Two screws hold the connector box of a servo motor down on its base; we use 3,000 a year.

Each goes in from the top of the box, through a 3.4 mm hole 34 mm long, into an M3 thread that runs through the aluminium base, 6.5 mm thick there. It may not come out below the base, since a part that must come off freely lies 0.3 mm under it. The head sits on the flat top, in view, where hands and cloths pass. It may stand no more than 2 mm high.

A rubber gasket pushes the box up with about 250 N, centred 9 mm ahead of the screws. At the rear the box bears on the base up to 6.8 mm behind them. The faces must stay shut. The motor is outside a cabinet and is washed down. Service opens the joint with a hex key.

Taking moments about the rear end of that contact, the screws together need 250 × 15.8 / 6.8 = 580 N, or 290 N each. On the thread's stress area of 5.03 mm², less than the shank's, that is 58 MPa, so M3 in 23MnB4 bolt steel has ample reserve for tightening.

The length under the head is 40 mm. That puts 6 mm into the base, two diameters of thread in aluminium, and keeps the tip 0.5 mm above its underside.

A button head, 5.7 mm across and 1.65 high, stays under the height limit and has no sharp rim. Its socket takes a 2 mm key.

M3 button screws of this length are not a stock size, so they are cold-headed from wire and the thread is rolled. Rolling raises the thread from a shank of its pitch diameter, 2.7 mm. Only the last 12 mm are threaded; the plain shank above runs free in the box's hole.

Blackening alone would not keep the screw from rusting when the motor is washed down, and a rusted socket may no longer hold the key. So it is plated with zinc-nickel after rolling, and passivated black to match the box. The plating is no more than 5 µm thick, which adds up to 20 µm to the thread's pitch diameter. The thread is rolled to 6g, which leaves just that much room, so it still fits.

The model, in CadQuery:

```python
"""Box screw, plated with zinc-nickel after rolling, at most 0.005 thick; the plating is not drawn."""

import math
import cadquery as cq

SHANK_D, ROLLED_L = 2.7, 12  # longer than stock: M3 rolled on a shank of its pitch diameter
BOX_SCREW_L = 40

BUTTON_SOCKET = (2, 1.1)
BUTTON_RIM, BUTTON_TOP, BUTTON_R = (2.85, 0.3), (1.3, 1.65), 3


def shank(size, length, rolled=None):
    """From the tip to the head; rolled is the length of a thread on a thinner shank."""
    r, tip = size / 2, 0.12 * size
    neck = [(r, rolled - length), (SHANK_D / 2, rolled + tip - length), (SHANK_D / 2, 0)] if rolled else [(r, 0)]
    return [(r - tip, -length), (r, tip - length), *neck]


def socket(top, key, depth):
    return cq.Workplane("XY", origin=(0, 0, top)).polygon(6, 2 * key / math.sqrt(3)).extrude(-depth)


length = BOX_SCREW_L
rolled = ROLLED_L

screw = (
    cq.Workplane("XZ")
    .polyline([(0, BUTTON_TOP[1]), (0, -length), *shank(3, length, rolled), (BUTTON_RIM[0], 0), BUTTON_RIM])
    .radiusArc(BUTTON_TOP, -BUTTON_R)
    .close()
    .revolve(360, (0, 0, 0), (0, 1, 0))
    .cut(socket(BUTTON_TOP[1], *BUTTON_SOCKET))
)

result = screw
```
